One of the two parallel links that guide a gripper finger swings through 45° between palm and finger, pulled lengthwise by up to 250 N, while the held part drags the finger along the pins with up to 11 N. Taking the palm's pin as datum, that pin is 4 mm across and stands 5 mm out of both faces of the 20 mm thick palm; the finger, 8 mm thick, has its pivot hole of 4.05 mm at 51 mm along the link, and the opposite finger's palm pin is 19 mm to the side. The gripper works indoors without lubrication by the user, and 400 links are needed a year.

The link must straddle a 20 mm palm at one end and an 8 mm finger at the other, so it is a double fork, milled from 7075.

The palm fork is 20.6 mm wide inside with 4.5 mm cheeks, which fit the 5 mm of pin on each side. Its wide stance also resists the sideways drag. At 30 mm from the palm's pin the body steps in from 29.6 to 16 mm, and from 37 mm on an 8.3 mm slot takes the finger between 3.85 mm walls. A solid bridge of 14 mm joins the two forks.

The link is 11 mm broad, which leaves 8 mm to the opposite one when both stand parallel. At the finger's pin, 250 N over two walls gives about 5 MPa, so play and stiffness set the sizes. The palm end is reamed to 4.05 mm and turns on its pin. The finger end is 3.98 mm and holds a pressed pin, on which the finger turns.

The part in CadQuery (millimetres):

```python
"""Inner link."""

import cadquery as cq

SIDES = (-1, 1)
SLIP = 0.05  # added to the hole that turns on its pin
DOWEL_FIT = 0.02  # a hole that holds an m6 dowel is reamed so much under size
PALM_THICK = 20
LINK_LENGTH = 51
CHEEK, SIDE_PLAY, PIN, EYE = 4.5, 0.3, 4, 4.5
FORK_INSIDE = PALM_THICK + 2 * SIDE_PLAY
FORK_OUTSIDE = FORK_INSIDE + 2 * CHEEK
KNUCKLE = 16
FINGER_THICK = 8
PIN_SEAT = PIN - DOWEL_FIT
INNER_LINK_STEP = 21
INNER_LINK_WINDOWS = [(0, 46, FORK_INSIDE), (LINK_LENGTH, 28, FINGER_THICK + SIDE_PLAY)]


def cut_windows(body, windows):
    for middle, length, width in windows:
        window = cq.Workplane("XY").box(20, length, width).edges("|X").fillet(3.1)
        body = body.cut(window.translate((0, middle, 0)))
    return body


link = (
    cq.Workplane("XY")
    .moveTo(0, LINK_LENGTH / 2)
    .slot2D(LINK_LENGTH + 2 * EYE + 2, 2 * EYE + 2, 90)
    .moveTo(0, 0)
    .circle((PIN + SLIP) / 2)
    .moveTo(0, LINK_LENGTH)
    .circle(PIN_SEAT / 2)
    .extrude(FORK_OUTSIDE / 2, both=True)
)
steps = (
    cq.Workplane("YZ")
    .pushPoints([(LINK_LENGTH, s * (KNUCKLE / 2 + 5)) for s in SIDES])
    .rect(2 * INNER_LINK_STEP, 10)
    .extrude(10, both=True)
)
link = cut_windows(link.cut(steps), INNER_LINK_WINDOWS)

result = link
```
